Three of these locate the two halves of a robot tool changer and take all torsion between them, without play. Each stands on the robot half's coupling face, 86 mm from the centre.

- Seat: a bored pocket in the aluminium body, 25 mm across and 6 deep, with an M4 thread in its floor.
- Partner: a hardened bush in the other half, 26 mm outside and 14 mm long, flush with its face. Its bore will be ground to suit this part.
- Load: 10 kN m of torsion shared by three, so 38.8 kN sideways on each.
- The halves arrive along the part's axis, already guided to within 0.2 mm, and must part again without sticking.
- Weld-shop dust and splashed water.
- 900 a year.

To locate without play and still come apart, the part is a cone. I slope its side by 20 degrees, well above the friction angle of about 6 degrees, so it doesn't stick. The price is a push of 38.8 x tan 20 = 14 kN at each cone, so 42 kN between the halves at full torsion, which the clamp has to hold.

The root is 23 mm across, which leaves the 26 mm bush a 1.5 mm wall at its mouth. The cone is 12 mm high and fits inside the bush's 14. Shear at the root, less the screw hole, is 38.8 kN / 400 mm² = 97 MPa.

Below the face a 25 mm pilot, 6 mm deep, fills the pocket and passes the side load to the aluminium. One M4 screw with its head sunk in the tip only holds the part down. A pilot that slips in, at 24.98 mm, would let the cone shift by 0.02 mm in its pocket when the torsion reverses, and the screw can't stop it. So the pilot is 25.03 mm across, a light press fit. Ground to p6 (25.022 to 25.035 mm), it grips in any pocket bored to H7 (25.000 to 25.021 mm), which I ask of the body's designer. The cone is pressed home before its screw goes in.

Stainless steel 420 is turned, hardened, and ground on cone and pilot.

The part in CadQuery (millimetres):

```python
"""Centring cone."""

import math
import cadquery as cq


def tan(angle):
    return math.tan(math.radians(angle))


cone_base, cone_sunk, cone_d, cone_high, cone_slope, cone_screw_seat = 25, 6, 23, 12, 20, 7
cone_tip_r = cone_d / 2 - cone_high * tan(cone_slope)
cone_pilot_r = cone_base / 2 + 0.015  # pressed: p6 in an H7 pocket
cone_profile = [
    (3.8, cone_high, 0.3), (cone_tip_r, cone_high, 0.5), (cone_d / 2, 0), (cone_pilot_r, 0), (cone_pilot_r, -cone_sunk, 0.6),
    (2.25, -cone_sunk), (2.25, cone_screw_seat), (3.8, cone_screw_seat)]


def chamfered(profile):
    """A turned outline with each (radius, z, chamfer) corner cut off."""
    points = []
    for k, (r, z, *size) in enumerate(profile):
        for other in (profile[k - 1], profile[(k + 1) % len(profile)]) if size else ():
            part = size[0] / math.dist((r, z), other[:2])
            points.append((r + (other[0] - r) * part, z + (other[1] - z) * part))
        if not size:
            points.append((r, z))
    return points


result = (
    cq.Workplane("XZ")
    .polyline(chamfered(cone_profile))
    .close()
    .revolve(360, (0, 0, 0), (0, 1, 0))
)
```
